- Holds a collimator lens in a laser pickup and shifts it 1.5 mm each way along the beam.
- Datum: beam axis; v across, w up. Sizes in mm.
- Lens: 4.4 in diameter, rim 0.8 thick, glued; the beam is 4.0 wide.
- Two fixed steel pins, 1.5 in diameter, parallel to the beam, at v 3.6 and 7.3, both at w 1.8.
- Motor screw: M1.6 x 0.35, at v 11.5, w 1.8. It turns but doesn't move endwise.
- A light spring round the pin at v 7.3 pushes with about 0.1 N to take up thread play.
- Fixed walls 10 apart along the beam end the stroke.
- The lens must not tip noticeably when the screw reverses.
- Up to 60 °C, pins and screw greased. 500,000 a year.

Tipping is the risk, because the screw pushes well to one side of the lens. The pin nearer the screw does the guiding, through a long sleeve. The walls leave 10 mm, less 3 mm of stroke, so the sleeve is 7 mm long. With 0.05 mm of play it can tip 0.05 / 7, or 0.4 degrees; a bore only as long as the 3 mm body would allow 1 degree. The spring holds the play to one side.

The other pin runs in a slot, 1.9 mm across and 1.55 mm high. It stops rotation but allows for error in the pins' spacing.

I mould the carrier in PPS with 40% glass, which stays stiff and true when warm. The sleeve is drilled and the M1.6 thread tapped afterwards. The thread runs through the full 3 mm, more than eight pitches.

The lens lies in a 1.2 mm deep pocket, against a shoulder round the 4.0 mm opening.

The model, in CadQuery:

```python
"""Collimator carrier. Its z axis runs parallel to the beam, 3.6 above it; x runs across, as v, and y upward, as w.

A long sleeve guides it on the pin beside the screw, and a slot on the other pin keeps it from turning."""

import cadquery as cq

DRAFT, BOND = 0.6, 0.07  # of the mouldings: degrees, and the room for adhesive round a glued part
BEAM_Z = -3.6
BEAM_D = 4
CARRIER_T = 3
CARRIER_W = 3.5
COLLIMATOR_D = 4.4
PIN_D = 1.5
PIN_VS = (3.6, 7.3)
SLEEVE_L = 7
MICRO_V = 11.5
MICRO_Z = -1.8
MICRO_SCREW = 1.6
COLLIMATOR_SEAT = 1.2

lens, slot, sleeve, nut = (0, BEAM_Z), *[(v, MICRO_Z) for v in (*PIN_VS, MICRO_V)]

carrier = (
    cq.Workplane("XY")
    .moveTo(*lens)
    .circle(COLLIMATOR_D / 2 + 0.85)
    .extrude(CARRIER_T)
    .moveTo((slot[0] + nut[0]) / 2, MICRO_Z)
    .slot2D(nut[0] - slot[0] + CARRIER_W, CARRIER_W)
    .extrude(CARRIER_T)
    .moveTo(*slot)
    .slot2D(PIN_D + 0.4, PIN_D + 0.05)
    .cutBlind(CARRIER_T)
    .moveTo(*sleeve)
    .circle(CARRIER_W / 2 - 0.15)
    .extrude(CARRIER_T - SLEEVE_L, taper=DRAFT)
    .moveTo(*lens)
    .circle(COLLIMATOR_D / 2 + BOND)
    .cutBlind(COLLIMATOR_SEAT)
)

carrier = carrier.copyWorkplane(cq.Workplane("XY", origin=(0, 0, CARRIER_T)))
for at, d in ((lens, BEAM_D), (sleeve, PIN_D + 0.05), (nut, MICRO_SCREW)):
    carrier = carrier.moveTo(*at).hole(d)

result = carrier
```
